This is the upper arm of a six-axis robot for 60 kg loads. It joins the shoulder's reducer to the elbow's, 850 mm above it, and stands to one side of both.

Datum: the shoulder reducer's output face and axis; y points away from the robot. Shoulder: 280 mm spigot, twelve M16 on 190 mm, peak 8,500 Nm. Elbow: face at y = 15, 210 mm spigot, eight M16 on 160 mm, peak 3,900 Nm. Each output has a 10 mm dowel hole on its bolt circle and a central grease outlet. Screws, tightened to 60 kN, go in from outside.

Stop blocks bolt to the inner side at y = 25, 225 mm from either axis toward the other, each by three M12 at 50 mm pitch. Two hose clamps sit outside at y = 229, 225 and 640 mm up, 15 mm behind the axes' line, each on two M6 74 mm apart. A 270 mm cover, 5 mm thick, closes each hub with four M5 on 252 mm.

With the arm upright, a 5 mm gauge pin finds each joint's zero in a radial hole in the hub's rim, 10 mm deep and 6 mm outward of the output face: at the shoulder 8.6° forward of straight down, at the elbow 19° above straight forward.

Low weight matters, as the shoulder lifts it. 200 a year.

A closed hollow section is stiff in bending and twist for its weight. At 200 a year it is sand cast in A356, hardened to T6, then milled at the joints.

The 14 mm wall follows from casting and stiffness: 225 mm above the shoulder the section is about 292 × 186 mm, and the peak moment there gives less than 10 MPa. Between the hubs the arm narrows from there to 248 mm near the elbow, where the moment is smaller.

Each hub has a 30 mm floor under its screws. Friction holds 12×60×0.15×0.095 = 10.3 kNm at the shoulder and 8×60×0.15×0.08 = 5.8 kNm at the elbow, both above the peaks. Spot faces of 32 mm take hardened washers, since bare aluminium would creep under the heads.

The hubs open outward for the spanner and the grease plug, and have recesses for 270 mm covers. Raised pads carry stop blocks and hose clamps, so only small faces need milling.

The part in CadQuery (millimetres):

```python
"""Link arm, in the robot's frame: z points up, the robot looks toward -x, and the brief's datum is at x = -350, y = 135, z = 815. Axis 2 is the shoulder's, axis 3 the elbow's."""

import math
import cadquery as cq

A2_X, A2_Z = -350, 815
A3_Z = A2_Z + 850
RANGE = {"A2": [-125, 45], "A3": [-68, 210]}  # from link arm upright and arm level
MAIN_REDUCER = dict(output=280, length=95, out_pcd=190, out_n=12, out_m=16)
ELBOW_REDUCER = dict(output=210, length=100, out_pcd=160, out_n=8, out_m=16)
PILOT = 5  # depth of the centring recesses
GAUGE_D = 5
GAUGE_DEPTH = 10
HUB_WALL = 30
HUB_FLOOR = HUB_WALL + 2  # as cast, round the spot faces
A2_SEAT = 40
LINK_MID, LINK_WALL, LINK_OUT = 245, 14, 322
LINK_ROWS = [(790, -169, 169, 146, 314, 5, LINK_MID), (900, -163, 163, 156, 316, 5, LINK_MID), (1040, -146, 146, 172, 358, 5, LINK_MID), (1250, -132, 132, 176, 356, 5.5, LINK_MID),
             (1450, -125, 125, 176, 342, 5.5, LINK_MID), (1560, -124, 124, 174, 314, 5.5, LINK_MID), (1680, -124, 124, 172, 308, 5.5, LINK_MID)]
A3_SEAT = 50
LINK_HUBS = [(A2_Z, 174, A2_SEAT + MAIN_REDUCER["length"], MAIN_REDUCER), (A3_Z, 163, A3_SEAT + ELBOW_REDUCER["length"], ELBOW_REDUCER)]  # z, radius, seat, reducer
POCKET_R, HUB_COVER_D, HUB_COVER_T, HUB_COVER_PCD = 112, 270, 5, 252
HOSE_X = -335
CLAMP_SEAT = 364
CLAMP_ZS = (1040, 1455)
HORN_SEAT = 160
HORN_Z = 1040
HORN_HALF = 29
PAD_R = 235
PAD_H = 22
HORN_SCREWS = [(A2_X + x, HORN_Z) for x in (-50, 0, 50)]
HORN_ZS = (HORN_Z, A3_Z + A2_Z - HORN_Z)
PAD_REACH = HORN_HALF + math.degrees(PAD_H / PAD_R) + 2  # the buffers on the ends of the stop blocks land 2 degrees past each end of axes 2 and 3
A2_STOPS = [90 - end - math.copysign(PAD_REACH, end) for end in RANGE["A2"]]
A3_DOG = 90 + sum(RANGE["A3"]) / 2
HUB_GAUGES = [(A2_STOPS[0] + 10, 141), (A3_DOG, 156)]  # angle and y at axes 2 and 3
SPOT_FACE_D = 32  # for the washers of the hubs
LINK_FIXTURE, FIXTURE_D = [(A2_X + 25, z) for z in (HORN_Z, 1448)], 8  # holes that hold it on the mill, which stop blocks and hose clamps cover
CLAMP_SCREW = 37
PITCH = {3: 0.5, 4: 0.7, 5: 0.8, 6: 1, 8: 1.25, 10: 1.5, 12: 1.75, 16: 2, 20: 2.5}
TAP_DRILL = {3: 2.5, 4: 3.3, 5: 4.2, 6: 5, 8: 6.8, 10: 8.5, 12: 10.2, 16: 14, 20: 17.5}
CLEAR = {3: 3.4, 4: 4.5, 5: 5.5, 6: 6.6, 8: 9, 10: 11, 12: 13.5, 16: 17.5, 20: 22}


def polar(r, angle, centre=(0, 0)):
    return centre[0] + r * math.cos(math.radians(angle)), centre[1] + r * math.sin(math.radians(angle))


def bolt_circle(pcd, count, start=0, centre=(0, 0)):
    return [polar(pcd / 2, start + 360 * k / count, centre) for k in range(count)]


def centred(width, height, radius):
    return cq.Sketch().rect(width, height).vertices().fillet(radius)


def taper(centre, start, first, end, second):
    """A ruled loft along y between two sketches."""
    return (
        cq.Workplane("XZ", origin=(centre[0], start, centre[1]))
        .placeSketch(first, second.moved(cq.Location(cq.Vector(0, 0, start - end))))
        .loft(ruled=True)
    )


def bore(d, start, end, spots):
    """Cylinders along y at (x, z) spots."""
    return cq.Workplane("XZ", origin=(0, start, 0)).pushPoints(spots).circle(d / 2).extrude(start - end)


def stepped(first, second, start, step, end, spots):
    """Holes of two diameters."""
    return bore(first, start, step, spots).union(bore(second, step, end, spots))


def tapped(m, start, end, spots):
    """Blind threads, with the tap drill three pitches deeper."""
    return stepped(m, TAP_DRILL[m], start, end, end + math.copysign(3 * PITCH[m], end - start), spots)


def turned(profile, centre):
    """Revolves (radius, y) points."""
    return (
        cq.Workplane("XY", origin=(centre[0], 0, centre[1]))
        .polyline(profile).close()
        .revolve(360, (0, 0), (0, 1))
    )


def seat(d, mouth, floor, centre, lead=0.4):
    """A fitting bore with a lead-in chamfer."""
    step = math.copysign(lead, floor - mouth)
    return turned([(0, mouth), (d / 2 + lead, mouth), (d / 2, mouth + step), (d / 2, floor), (0, floor)], centre)


def gauge_hole(centre, angle, y, radii):
    """Along a radius of axis 2 or 3."""
    (x, z), (u, w) = polar(radii[0], angle, centre), polar(1, angle)
    r, length = GAUGE_D / 2, radii[1] - radii[0]
    return (
        cq.Workplane(cq.Plane(origin=(x, y, z), xDir=(0, 1, 0), normal=(w, 0, -u)))
        .polyline([(0, -0.6 * r), (r, 0), (r, length), (0, length)]).close()
        .revolve(360, (0, 0), (0, 1))
    )


def section(x, y0, y1, z0, z1, n, mid, slope):
    """The outline across X at x: y0 to y1 wide at height mid, z0 to z1 high. n: 2 an ellipse, 6 nearly square. Both halves lean in from mid by the draft."""
    y, half, edges = (y0 + y1) / 2, (y1 - y0) / 2, []
    for high in (z1 - mid, z0 - mid):
        lean = min(slope * abs(high), 0.6 * half)
        turns = [k * math.pi / 400 for k in range(401)]
        rise = [abs(math.sin(t)) ** (2 / n) if 0 < k < 400 else 0 for k, t in enumerate(turns)]
        fine = [cq.Vector(x, y + (half - lean * r) * math.copysign(abs(math.cos(t)) ** (2 / n), math.cos(t)), mid + high * r) for t, r in zip(turns, rise)]
        run = [0]
        for a, b in zip(fine, fine[1:]):
            run.append(run[-1] + (b - a).Length)
        points = [fine[0]]
        for k in range(1, 12):
            s = run[-1] * k / 12
            i = sum(length <= s for length in run) - 1
            points.append(fine[i] + (fine[i + 1] - fine[i]) * ((s - run[i]) / (run[i + 1] - run[i])))
        points.append(fine[-1])
        ways = [cq.Vector(0, -lean, sign * high).normalized() * (run[-1] / 12) for sign in (1, -1)]
        edges.append(cq.Edge.makeSpline(points, tangents=ways, parameters=list(range(13)), scale=False))
    return cq.Wire.assembleEdges(edges)


def even(rows, count=16):
    """Rows at even steps, on curves that pass through the given ones and never overshoot them."""
    steps = [b[0] - a[0] for a, b in zip(rows, rows[1:])]
    rates = [[(v - u) / h for u, v in zip(a, b)] for a, b, h in zip(rows, rows[1:], steps)]
    slopes = [rates[0], *([2 * p * q / (p + q) if p * q > 0 else 0 for p, q in zip(a, b)] for a, b in zip(rates, rates[1:])), rates[-1]]
    out = []
    for i in range(count):
        s, k = i * sum(steps) / (count - 1), 0
        while k < len(steps) - 1 and s > steps[k]:
            s, k = s - steps[k], k + 1
        t, h = s / steps[k], steps[k]
        out.append([(1 + 2 * t) * (1 - t) ** 2 * a + t * (1 - t) ** 2 * h * p + t * t * (3 - 2 * t) * b + t * t * (t - 1) * h * q for a, b, p, q in zip(rows[k], rows[k + 1], slopes[k], slopes[k + 1])])
    return out


def sculpted(rows, plane, wall=0, draft=1.5):
    """A smooth solid through the rows; with a wall, the room inside it."""
    rows = [(x, y0 + wall, y1 - wall, z0 + wall, z1 - wall, n, mid) for x, y0, y1, z0, z1, n, mid in even(rows)]
    wires = [section(*row, math.tan(math.radians(draft))).moved(cq.Location(plane)) for row in rows]
    return cq.Workplane(obj=cq.Solid.makeLoft(wires))


LINK_PLANE = cq.Plane(origin=(A2_X, 0, 0), xDir=(0, 0, 1), normal=(0, 1, 0))


def link_skin():
    skin = sculpted(LINK_ROWS, LINK_PLANE)
    for z, r, face, _ in LINK_HUBS:
        hub = turned([(0, face - PILOT), (r - 3, face - PILOT), (r, LINK_MID), (r - 3, LINK_OUT), (0, LINK_OUT)], (A2_X, z))
        skin = skin.union(hub.edges(">Y").fillet(20))
    for z in CLAMP_ZS:
        skin = skin.union(taper((HOSE_X, z), 322, centred(104, 52, 12), CLAMP_SEAT, centred(94, 40, 8)))
    for z in HORN_ZS:
        skin = skin.union(taper((A2_X, z), HORN_SEAT, centred(140, 44, 10), 190, centred(150, 56, 14)))
    return skin


def link_room():
    room = sculpted(LINK_ROWS, LINK_PLANE, LINK_WALL)
    for z, r, face, _ in LINK_HUBS:
        pocket = (
            turned([(0, face + HUB_FLOOR), (r - 20, face + HUB_FLOOR), (r - 19, LINK_OUT - 24), (POCKET_R + 2, LINK_OUT - 24), (POCKET_R + 2, LINK_OUT + 1), (0, LINK_OUT + 1)], (A2_X, z))
            .edges("%CIRCLE").edges(cq.selectors.RadiusNthSelector(-1)).fillet(8)
            .edges("<Y").fillet(14)
        )
        room = (
            room
            .cut(bore(2 * r - 30, LINK_OUT - 26, LINK_OUT + 60, [(A2_X, z)]))
            .cut(bore(2 * r - 30, face, face + HUB_WALL + 8, [(A2_X, z)]))
            .union(pocket)
        )
    return room


part = link_skin().cut(link_room())
for (z, r, face, unit), gauge in zip(LINK_HUBS, HUB_GAUGES):
    centre = (A2_X, z)
    output_screws = bolt_circle(unit["out_pcd"], unit["out_n"], 180 / unit["out_n"], centre)
    output_pin = polar(unit["out_pcd"] / 2, 180, centre)
    part = (
        part
        .cut(gauge_hole(centre, *gauge, (r - 3 - GAUGE_DEPTH, r)))
        .cut(seat(unit["output"], face - PILOT, face, centre))
        .cut(stepped(SPOT_FACE_D, CLEAR[unit["out_m"]], face + HUB_WALL + 5, face + HUB_WALL, face, output_screws))
        .cut(bore(10, face, face + 14, [output_pin]))
        .cut(stepped(10, TAP_DRILL[10], face + HUB_FLOOR, face + HUB_FLOOR - 15, face, [centre]))  # the reducer's grease outlet
        .cut(bore(HUB_COVER_D + 1, LINK_OUT - HUB_COVER_T, LINK_OUT + 40, [centre]))
        .cut(tapped(5, LINK_OUT - HUB_COVER_T, LINK_OUT - HUB_COVER_T - 12, bolt_circle(HUB_COVER_PCD, 4, 45, centre)))
    )

result = (
    part
    .cut(bore(6, CLAMP_SEAT, LINK_MID, [(HOSE_X + x, z) for x in (-CLAMP_SCREW, CLAMP_SCREW) for z in CLAMP_ZS]))
    .cut(bore(12, HORN_SEAT, LINK_MID, [(x, z) for x, _ in HORN_SCREWS for z in HORN_ZS]))
    .cut(bore(FIXTURE_D, HORN_SEAT, CLAMP_SEAT, LINK_FIXTURE))
)
```
